- Covers the rails and screw of a plate sealer, under the long opening in its deck. It keeps out fingers and spilt sample.
- Datum: top of the base, centreline, middle of the stroke; forward is positive.
- Two supports carry it at height 28 mm, with M3 threads at ±123.5 mm along and ±9 mm across.
- The carriage moves ±103 mm. Its four stems, 13 x 6 mm, pass through the cover at ±36 mm along and ±19 mm across.
- Moving parts below reach height 27 mm. Those above start at 31 mm, or 32 mm over the M3 threads, and are 86 mm wide.
- The deck's opening is 91 mm wide and runs from +38.5 mm to +192 mm; the deck's underside is at 36 mm. Fixed cheeks, which end at +24 mm, leave 92 mm between them, and so do the shell's screw bosses at +52 mm.
- Under each row of stems the base has a gutter, 6 mm wide, at ±19.5 mm across, with drain holes to the bench.
- A finger may press anywhere with 20 N.
- Wet wiping; 600 a year.

Only 4 mm of height is free between the moving parts, so the cover is a thin sheet: 1.5 mm stainless, laser-cut, bent and powder-coated. It has 1 mm of air below and 1.5 mm above. Over its screws there is 2.5 mm, so they need button heads: these are 1.65 mm high and pass 0.85 mm under the carriage, while a cap screw's 3 mm head would be struck.

Two slots, 7.2 mm wide, give the stems 0.6 mm a side and are too narrow for a finger. They are 299 mm long, which leaves 4 mm beyond the stems at each end of travel.

The slots leave two long outer strips. A lip, 7 mm high overall, is bent up along each. With it, 20 N in the middle bends a strip by about 0.5 mm; a flat strip would sag onto the parts below. The lips also keep liquid on the cover from running off its sides, and end 1 mm below the level of the deck's underside.

Spilt sample isn't kept out altogether. It runs through the slots, and the gutters in the base lead most of it to the bench; the front and rear edges are open too. Liquid off the deck's edge can also pass outside the lips, which stand 0.2 mm inside the opening. To catch it the cover must be 95 mm wide from +30 mm forward, clear of the cheeks, with its lips welded together at the step so that the strips stay stiff. The shell's bosses at +52 mm must then each move out by 2 mm, with their holes in the base.

The front runs 77 mm past the last screws, so a 60 mm wide leg is bent down there to stand on the base.

The model, in OpenSCAD:

```openscad
// Drip cover. Its lips end just below the deck's opening, and a leg at the front stands on the base.
// Its origin is in the underside, 28 mm above the base, on the centreline and 243 mm behind the middle of the stroke.

$fn = 96;
eps = 0.01;

BASE_Z = 6;
BASE_T = 8;
BASE_TOP = BASE_Z + BASE_T;
CARRIER_X = 343;
STROKE = 200;
OVERRUN = 3;
MID_X = CARRIER_X - STROKE / 2;
RAIL_Y = 30;
BLOCK_X = 36;
AXIS_Z = 30;
BRACKET_T = 16;
SUPPORT_T = 16;
SUPPORT_UP = 12;
COVER_BOLT = [11.5, 9];
BUFFER_L = 8;
SUPPORT_X = STROKE / 2 + OVERRUN + BRACKET_T / 2 + BUFFER_L + SUPPORT_T;  // outer faces, from the middle of the stroke
RISER_IN = 14;
STEM_L = 13;
STEM_W = 6;
STEM_Y = RAIL_Y - RISER_IN + STEM_W / 2;
COVER_X = [80, 443];
COVER_W = 90.6;
COVER_T = 1.5;
COVER_LIP = 7;
COVER_LEG_W = 60;
COVER_SLOT_W = 7.2;
COVER_SLOT_END = 4;
COVER_Z = AXIS_Z + SUPPORT_UP;
CLEAR_M3 = 3.4;

COVER_SLOT_L = STROKE + STEM_L + 2 * (OVERRUN + BLOCK_X + COVER_SLOT_END);
COVER_DROP = COVER_Z - BASE_TOP;
COVER_FLOOR_END = COVER_X[1] - 2 * COVER_T;

t = COVER_T;
side = COVER_W / 2;
end = COVER_X[1];

// A block with its lower corners rounded about the centres of the tray's bends.
module bend_block(r, top) {
    hull()
        for (x = [-1, 1] * (side - 2 * t)) {
            translate([x, 2 * t]) circle(r);
            translate([x - r, 2 * t]) square([2 * r, top - 2 * t]);
        }
}

module tray() {
    translate([COVER_X[0], 0, 0])
        rotate([90, 0, 90])
            linear_extrude(COVER_FLOOR_END - COVER_X[0])
                difference() {
                    bend_block(2 * t, COVER_LIP);
                    bend_block(t, COVER_LIP + eps);
                }
}

// Points of the leg's bend, from angle a to angle b.
function leg_bend(r, a, b) =
    [for (i = [0:24]) let (w = a + (b - a) * i / 24)
        [COVER_FLOOR_END + r * cos(w), -t + r * sin(w)]];

module leg() {
    rotate([90, 0, 0])
        linear_extrude(COVER_LEG_W, center = true)
            polygon(concat(
                [[end - t, -COVER_DROP], [end, -COVER_DROP]],
                leg_bend(2 * t, 0, 90),
                [[COVER_FLOOR_END - t, t], [COVER_FLOOR_END - t, 0]],
                leg_bend(t, 90, 0)
            ));
}

module cover_holes() {
    for (y = [-STEM_Y, STEM_Y])
        hull()
            for (x = [-1, 1] * (COVER_SLOT_L - COVER_SLOT_W) / 2)
                translate([MID_X + x, y]) circle(d = COVER_SLOT_W);
    for (x = [-1, 1] * (SUPPORT_X - COVER_BOLT[0]), y = [-1, 1] * COVER_BOLT[1])
        translate([MID_X + x, y]) circle(d = CLEAR_M3);
}

difference() {
    union() {
        tray();
        leg();
    }
    translate([0, 0, -eps])
        linear_extrude(t + 2 * eps)
            cover_holes();
}
```
